Beside a turntable a roller microswitch feels the lobes on the tray's rim. This part holds it above the deck. Datum: deck level, under the midpoint of the switch's two holes; x points away from the tray, y along the switch.

- The switch lies flat at z 17.4. A separate cap clamps it from above with two M3 screws that rise through the deck at (5.5, ±15). Cap, switch and screws must slide 1.5 mm either way in x for setting. The probe's lower stop can press on one end of the cap with 450 N.
- This part itself stays fixed, by M3 screws from below at (−6, ±13), reaching 4 mm above the deck.
- The lever is 0.3 mm thick and pivots at (−8.8, −8). With no lobe present and the switch at mid-setting, it must stop 4.5° from the y direction, toward the tray.
- Two 1.1 mm wires go down through a 6 mm deck hole at (5.5, 0). Juice must not follow them.
- The tray's disc passes at x −16.3; its rim, from z 19 upward, at x −13.8.
- Yearly need: 100.

What matters here is height and a firm footing; even 450 N at one end presses the block with only about 3 MPa. A PETG print on its foot gives a plain block, 24.5 x 40 mm and 17.4 mm high, without tooling.

The block must stay put while the switch is set, so the two jobs have separate screws. Two threaded inserts in the underside, at (−6, ±13), hold the block. The cap's screws pass through slots with 3 mm between their end centres, which gives the 1.5 mm either way.

A 3 mm post, 4 mm high, stands near the front edge, where the lever touches it at 4.5° with the switch at mid-setting. The post doesn't slide with the switch, so 1.5 mm of setting turns that angle by 8 to 9°; once the switch is set, check that it lets go between lobes, and if it doesn't, file the post thinner where the lever touches it. The post ends 1 mm short of the passing rim. Printed upright it is weak across its layers, but only the lever's own spring leans on it.

The wires run down a 6 mm shaft. It is round and slightly countersunk, so that a soft two-wire plug can be pressed in from above to keep juice out.

The part in build123d (millimetres):

```python
"""Switch holder. The origin lies under the middle of the switch's two holes. It is screwed fast; the cap's screws pass it in slots."""

from build123d import *

CLEAR = {2: 2.4, 2.5: 2.9, 3: 3.4, 4: 4.5, 5: 5.5}
insert_d = 4
insert_hole = 7
lever_pivot = (-8, 8.8)
lever_t = 0.3
lever_rest = 4.5
switch_set = 3
holder_front, holder_rear, holder_l, holder_h = -13, 11.5, 40, 17.4
lever_post_d, lever_post_h, lever_post_at = 3, 4, 10
holder_screw_at, holder_foot_at, holder_wire_at, wire_hole = (5.5, 15), (-6, 13), (5.5, 0), 6
UP = (Align.CENTER, Align.CENTER, Align.MIN)
DOWN = (Align.CENTER, Align.CENTER, Align.MAX)


def under(points, z):
    """Places that face down."""
    return [Location((x, y, z), (180, 0, 0)) for x, y in points]


with BuildPart() as p:
    with BuildSketch():
        with Locations(((holder_front + holder_rear) / 2, 0)):
            RectangleRounded(holder_rear - holder_front, holder_l, 2)
        with Locations([(holder_screw_at[0], s * holder_screw_at[1]) for s in (1, -1)]):
            SlotCenterToCenter(switch_set, CLEAR[3], mode=Mode.SUBTRACT)
    extrude(amount=holder_h)
    with Locations((*holder_wire_at, holder_h)):
        CounterSinkHole(wire_hole / 2, wire_hole / 2 + 0.3, counter_sink_angle=90)
    with Locations(under([(holder_foot_at[0], s * holder_foot_at[1]) for s in (1, -1)], 0)):
        Cylinder(insert_d / 2, insert_hole, align=DOWN, mode=Mode.SUBTRACT)
    # The post on which the lever rests
    with Locations(Location((0, 0, holder_h), 90) * Location((*lever_pivot, 0), lever_rest) * Pos(lever_post_at, (lever_t + lever_post_d) / 2)):
        Cylinder(lever_post_d / 2, lever_post_h, align=UP)

result = p.part
```
